- Carries a servo motor on its machine and holds the front bearing. 8,000 a year.
- Datum: mounting face; depths run rearward.
- Machine: 110 mm pilot (+0.013/-0.010), at most 3.5 high; four M8 screws on a 130 circle at 45°, put in from behind.
- Housing: front face at 12.2, bore 105 × 14 deep, eight M5 threads on a 120 circle, 30° either side of each centre line. Nothing may stand proud of the mounting face there.
- Bearing: 62 × 17, front face at 11, fitted from the front and fixed both ways. Its outer ring is 52.6 inside.
- Optional shaft seal: 64 outside, 7 wide, ahead of the bearing.
- Winding behind: stay within 34 deep inside 72 diameter, 30 outside it.
- Loads: 1,119 N radial at the bearing, up to 260 N axial, 20.3 Nm.
- Up to 125 °C, dust; the housing joint must seal.

The bearing load has to reach the rim through little metal, so this is an A380 die casting: a hub, a floor 3.5 mm thick and four diagonal ribs 20 mm wide, cored from behind to avoid thick places.

Pilot, seal seat and bearing seat are turned in one setup from the front, which keeps the shaft true to the machine. The bearing rests on a lip of 54.5 mm bore, clear of everything but its outer ring, and a DIN 472 circlip closes the front.

Aluminium outgrows the bearing by about 62 × 10 × 10⁻⁶ × 100 = 0.06 mm when hot, more than the 0.02 mm fit. An O-ring groove in the seat therefore keeps the outer ring from creeping.

Pockets 7 mm deep sink the 5 mm screw heads 2 mm below the mounting face and leave 5.2 mm under them. A 6.5 mm spigot with its own O-ring centres and seals the housing.

CAD program (CadQuery, mm):

```python
"""Front flange. z = 0 is the mounting face and z points forward, so depths behind the face are negative z."""

import cadquery as cq
from math import cos, radians, sin, sqrt, tan

FRAME = 113.7
AXIS_HEIGHT = FRAME / 2
BOLT_CIRCLE, BOLT_HOLE = 130, 10  # IEC 60072 FF130
PILOT_D, PILOT_H = 110, 2.7  # IEC 60072 FF130, j6
TIE_CIRCLE, TIE_ANGLE = 120, 30  # screws into the housing, either side of each centre line
TIE_HOLE = 5.5
STOCK = 0.6
CORE_DRAFT = 2
CAST_FILLET, LEAST_FILLET = 1, 0.6
LEAD_IN = 0.5
SPIGOT_PLAY = 0.04
GLAND_DEPTH = 1.6
GLAND_W = 2.65
GLAND_FROM_FACE = 1.4
CREEP_GLAND_DEPTH = 1.3
CREEP_GLAND_W = 2.15
FLANGE_T, FLANGE_CORNER, FLANGE_R, FLANGE_DRAFT = 12.2, 4, 4, 3
RECESS_D, RECESS_DEPTH = 95, 21
HUB_D, HUB_H, HUB_FOOT_D, LEDGE_AT = 72, 2, 79, 3.5
SEAL_SEAT_D, SEAL_SEAT_AT = 64, 5
RIB_W, RIB_AT, RIB_CIRCLE, RIB_PAD_D = 20, 1.5, 83.8, 76
EJECTOR_D, EJECTOR_CIRCLE, EJECTOR_PITCH, EJECTOR_DEPTH = 5.5, 85, 10, 0.2
POCKET_R, POCKET_DEPTH, POCKET_SLOPE = 5, 7, 48
RELIEF_D, RELIEF_W, RELIEF_FLARE, RELIEF_FLOOR = 101.6, 10.5, 38, 0.8
FLANGE_WALL = 3.5
FLANGE_SPIGOT_H = 6.5
LIP_D, LIP_T = 54.5, 3  # behind the bearing
RIB_CORE_W, RIB_CORE_T = 13, 9.5  # ribs are hollow from behind
EAR_CORE_CIRCLE, EAR_CORE_W, EAR_CORE_T = 110.4, 17, 3.6  # so are the roots of the ears
PIN_CORE_D, SIDE_CORE, SIDE_CORE_W = 3.2, (16.3, 52.8), 6.5  # and the sides next to each screw
FRONT_OD = 62
FRONT_W = 17
FRONT_AT = 11
CLIP_T = 2
CLIP_GROOVE_D = 65
CLIP_GROOVE_W = 2.15
CLIP_AT = FRONT_AT - CLIP_T  # the groove's front wall; the clip is picked by thickness to leave the bearing no end play
FRONT_REGISTER_D = 105
SEAT_FIT = 0.02
FRONT_SEAT_D = FRONT_OD - SEAT_FIT


def polar(radius, angle):
    return radius * cos(radians(angle)), radius * sin(radians(angle))


def lean(height, angle):
    """How far a drafted wall moves over its height."""
    return height * tan(radians(angle))


def turned(angle, x=0, y=0, z=0):
    """The place (x, y, z), turned about the z axis."""
    return cq.Location((0, 0, 0), (0, 0, 1), angle) * cq.Location((x, y, z))


def placed(tool, spots):
    """A copy of the tool at each spot."""
    return cq.Workplane(obj=cq.Compound.makeCompound([tool.val().moved(spot) for spot in spots]))


def half_section(points, rounded=(), radius=CAST_FILLET, eased=()):
    """A closed outline of (r, z) points, ready to revolve about z; eased corners get the least radius of a die."""
    section = cq.Sketch().polygon([*points, points[0]])
    for k, size in [(k, radius) for k in rounded] + [(k, LEAST_FILLET) for k in eased]:
        corner = cq.selectors.NearestToPointSelector((points[k][0], points[k][1], 0))
        section = section.reset().vertices(corner).fillet(size)
    return cq.Workplane("XZ").placeSketch(section.reset())


def spigot_cut(diameter, height, face, way, reach):
    """What the lathe takes from round a spigot: joint face, O-ring groove and lead-in."""
    r, z = (diameter - SPIGOT_PLAY) / 2, lambda h: face + way * h
    floor, near, far = diameter / 2 - GLAND_DEPTH, GLAND_FROM_FACE, GLAND_FROM_FACE + GLAND_W
    return [(FRAME, face), (r, face), (r, z(near)), (floor, z(near)), (floor, z(far)), (r, z(far)), (r, z(height - LEAD_IN)),
            (r - LEAD_IN, z(height)), (reach, z(height)), (reach, z(height + 2 * STOCK)), (FRAME, z(height + 2 * STOCK))]


def creep_gland(bearing_od, middle):
    """The groove for the O-ring round a bearing's outer ring."""
    gland = ring(bearing_od + 2 * CREEP_GLAND_DEPTH, bearing_od - 1, CREEP_GLAND_W)
    return gland.translate((0, 0, middle - CREEP_GLAND_W / 2))


BOLTS = [polar(BOLT_CIRCLE / 2, 45 + 90 * k) for k in range(4)]
TIE_ANGLES = [90 * k + side * TIE_ANGLE for k in range(4) for side in (-1, 1)]
TIES = [polar(TIE_CIRCLE / 2, a) for a in TIE_ANGLES]


def screw_pockets():
    """Open pockets for the eight screw heads, from the top of the cast pilot."""
    x, y = polar(TIE_CIRCLE / 2, 90 - TIE_ANGLE)
    wedge, beyond, top = 90 - POCKET_SLOPE, AXIS_HEIGHT + 1.5, PILOT_H + STOCK
    apex = (x + POCKET_R, y - POCKET_R / tan(radians(wedge / 2)))
    ear = (x + POCKET_R, AXIS_HEIGHT - 1.5)
    outline = (
        cq.Sketch()
        .polygon([apex, ear, (ear[0] + 3.5, beyond), (apex[0] - lean(beyond - apex[1], wedge), beyond), apex])
        .vertices("<Y").fillet(POCKET_R)
        .reset()
        .vertices(cq.selectors.NearestToPointSelector((ear[0], ear[1], 0))).fillet(1.5)
        .reset()
    )
    pocket = (
        cq.Workplane("XY", origin=(0, 0, top))
        .placeSketch(outline)
        .extrude(-(top + POCKET_DEPTH), taper=CORE_DRAFT)
        .mirror("YZ", union=True)
    )
    return placed(pocket, [turned(90 * k) for k in range(4)])


def pilot_reliefs():
    """The pilot is cut back beside each screw head."""
    start, depth, top = RELIEF_D / 2 - 1, 7, PILOT_H + STOCK
    outline = (
        cq.Sketch()
        .polygon([(start, -RELIEF_W / 2), (start + depth, -RELIEF_W / 2 - lean(depth, RELIEF_FLARE)),
                  (start + depth, RELIEF_W / 2 + lean(depth, RELIEF_FLARE)), (start, RELIEF_W / 2), (start, -RELIEF_W / 2)])
        .circle(RELIEF_D / 2, mode="s")
        .clean()
        .vertices("<X").fillet(2)
        .reset()
    )
    relief = cq.Workplane("XY", origin=(0, 0, top)).placeSketch(outline).extrude(-(top - RELIEF_FLOOR), taper=8)
    return placed(relief, [turned(a) for a in TIE_ANGLES])


def blind_core(across, along, depth):
    """A drafted pocket that hollows a heavy place of a casting from behind."""
    return (
        cq.Workplane("XY")
        .sketch()
        .rect(across, along)
        .vertices().fillet(min(2, 0.45 * across, 0.45 * along))
        .finalize()
        .extrude(depth, taper=CORE_DRAFT)
        .faces(">Z").edges().fillet(0.8 * CAST_FILLET)
    )


def at_rib_foot(edge):
    """Whether an edge runs where the side of a rib meets the casting, below the rib's top."""
    c = edge.Center()
    off_middle = abs(abs(c.x) - abs(c.y)) / sqrt(2)
    return c.z < -RIB_AT - 0.1 and abs(off_middle - RIB_W / 2 - lean(-RIB_AT - c.z, CORE_DRAFT)) < 0.01


def flange_casting():
    parting, top, hub_top = -FLANGE_T - STOCK, PILOT_H + STOCK, HUB_H + STOCK
    floor, back = -RECESS_DEPTH, -RECESS_DEPTH - FLANGE_WALL
    seat, lip, spigot_end = -FRONT_AT - FRONT_W + STOCK, -FRONT_AT - FRONT_W - LIP_T, parting - FLANGE_SPIGOT_H
    step, pilot, spigot = -SEAL_SEAT_AT + STOCK, PILOT_D / 2 + STOCK, FRONT_REGISTER_D / 2 + STOCK
    wall, hub = RECESS_D / 2 - lean(top - floor, CORE_DRAFT), FRONT_OD / 2 + 4.5
    mouth, bore = SEAL_SEAT_D / 2 - STOCK, FRONT_OD / 2 - STOCK / 2
    section = [
        (mouth, hub_top), (HUB_D / 2, hub_top), (HUB_D / 2 + lean(hub_top + LEDGE_AT, 5), -LEDGE_AT), (HUB_FOOT_D / 2, -LEDGE_AT),
        (HUB_FOOT_D / 2 + lean(RECESS_DEPTH - LEDGE_AT, CORE_DRAFT), floor), (wall, floor), (RECESS_D / 2, top),
        (pilot - lean(PILOT_H, 3), top), (pilot, STOCK), (pilot, parting), (spigot, parting),
        (spigot - lean(FLANGE_SPIGOT_H, CORE_DRAFT), spigot_end + STOCK), (wall + FLANGE_WALL + 0.3, spigot_end + STOCK), (wall + FLANGE_WALL, back),
        (hub + lean(back - lip, 3), back), (hub, lip), (LIP_D / 2 + lean(seat - lip, 5), lip), (LIP_D / 2, seat),
        (bore - lean(step - seat, CORE_DRAFT), seat), (bore, step), (mouth - lean(hub_top - step, CORE_DRAFT), step)]
    casting = (
        cq.Workplane("XY", origin=(0, 0, parting))
        .sketch()
        .rect(FRAME, FRAME)
        .vertices().chamfer(FLANGE_CORNER)
        .reset()
        .vertices().fillet(FLANGE_R)
        .finalize()
        .extrude(STOCK - parting, taper=FLANGE_DRAFT)
        .cut(cq.Workplane("XY").circle(PILOT_D / 2).extrude(FRAME, both=True))
        .union(half_section(section, rounded=(2, 4, 5, 13, 14, 15), eased=(12, 18)).revolve(360, (0, 0), (0, 1)))
    )
    # ribs, hollow from behind, each with a pad at the hub and two ejector marks
    ribs = (
        cq.Workplane("XY", origin=(0, 0, floor))
        .polarArray(RIB_CIRCLE / 2 - 0.5, 45, 360, 4)
        .rect(15, RIB_W + 2 * lean(RECESS_DEPTH - RIB_AT, CORE_DRAFT))
        .extrude(RECESS_DEPTH - RIB_AT, taper=CORE_DRAFT)
    )
    casting = casting.union(ribs)
    casting = casting.edges().filter(at_rib_foot).fillet(0.8 * CAST_FILLET)
    pad_round = (
        cq.Workplane("XY", origin=(0, 0, -RIB_AT))
        .circle(RIB_PAD_D / 2 + lean(hub_top + RIB_AT, 5))
        .extrude(hub_top + RIB_AT, taper=5)
    )
    pads = (
        cq.Workplane("XY", origin=(0, 0, -RIB_AT))
        .polarArray(HUB_D / 2, 45, 360, 4)
        .rect(HUB_D - SEAL_SEAT_D - 1, RIB_W - 0.4)
        .extrude(hub_top + RIB_AT, taper=5)
        .intersect(pad_round)
    )
    diagonals = [45 + 90 * k for k in range(4)]
    rib_cores = placed(blind_core(RIB_CORE_T, RIB_CORE_W, RECESS_DEPTH - RIB_AT),
                       [turned(a, RIB_CIRCLE / 2, 0, back) for a in diagonals])
    ejector_marks = placed(cq.Workplane("XY").circle(EJECTOR_D / 2).extrude(-EJECTOR_DEPTH, taper=10),
                           [turned(a, EJECTOR_CIRCLE / 2, side * EJECTOR_PITCH / 2, -RIB_AT) for a in diagonals for side in (-1, 1)])
    ear_cores = placed(blind_core(EAR_CORE_T, EAR_CORE_W, FLANGE_T - FLANGE_WALL),
                       [turned(a, EAR_CORE_CIRCLE / 2, 0, parting) for a in diagonals])
    side_cores = placed(blind_core(SIDE_CORE_W, PIN_CORE_D, FLANGE_T - FLANGE_WALL),
                        [turned(90 * k, side * SIDE_CORE[0], SIDE_CORE[1], parting) for k in range(4) for side in (-1, 1)])
    return (
        casting.union(pads)
        .cut(rib_cores)
        .cut(ejector_marks)
        .cut(pilot_reliefs())
        .cut(screw_pockets())
        .cut(ear_cores)
        .cut(side_cores)
    )


def ring(outside, bore, height):
    return cq.Workplane("XY").circle(outside / 2).circle(bore / 2).extrude(height)


seat, pilot, mouth, bore = -FRONT_AT - FRONT_W, PILOT_D / 2, SEAL_SEAT_D / 2, FRONT_SEAT_D / 2
groove, between, above = -CLIP_AT, (HUB_D + RECESS_D) / 4, PILOT_H + 2 * STOCK
front = [(0, above), (FRAME, above), (FRAME, 0), (pilot, 0), (pilot, PILOT_H - LEAD_IN), (pilot - LEAD_IN, PILOT_H),
         (between, PILOT_H), (between, HUB_H), (mouth + LEAD_IN, HUB_H), (mouth, HUB_H - LEAD_IN), (mouth, -SEAL_SEAT_AT),
         (bore + LEAD_IN, -SEAL_SEAT_AT), (bore, -SEAL_SEAT_AT - LEAD_IN), (bore, groove), (CLIP_GROOVE_D / 2, groove),
         (CLIP_GROOVE_D / 2, groove - CLIP_GROOVE_W), (bore, groove - CLIP_GROOVE_W), (bore, seat), (0, seat)]
rear = spigot_cut(FRONT_REGISTER_D, FLANGE_SPIGOT_H, -FLANGE_T, -1, FRONT_REGISTER_D / 2 - 2 * LEAD_IN)
flange = (
    flange_casting()
    .cut(half_section(front).revolve(360, (0, 0), (0, 1)))
    .cut(creep_gland(FRONT_OD, -FRONT_AT - FRONT_W / 2))
    .cut(half_section(rear).revolve(360, (0, 0), (0, 1)))
    .copyWorkplane(cq.Workplane("XY", origin=(0, 0, PILOT_H)))
    .pushPoints(BOLTS)
    .hole(BOLT_HOLE)
    .pushPoints(TIES)
    .hole(TIE_HOLE)
)

result = flange
```
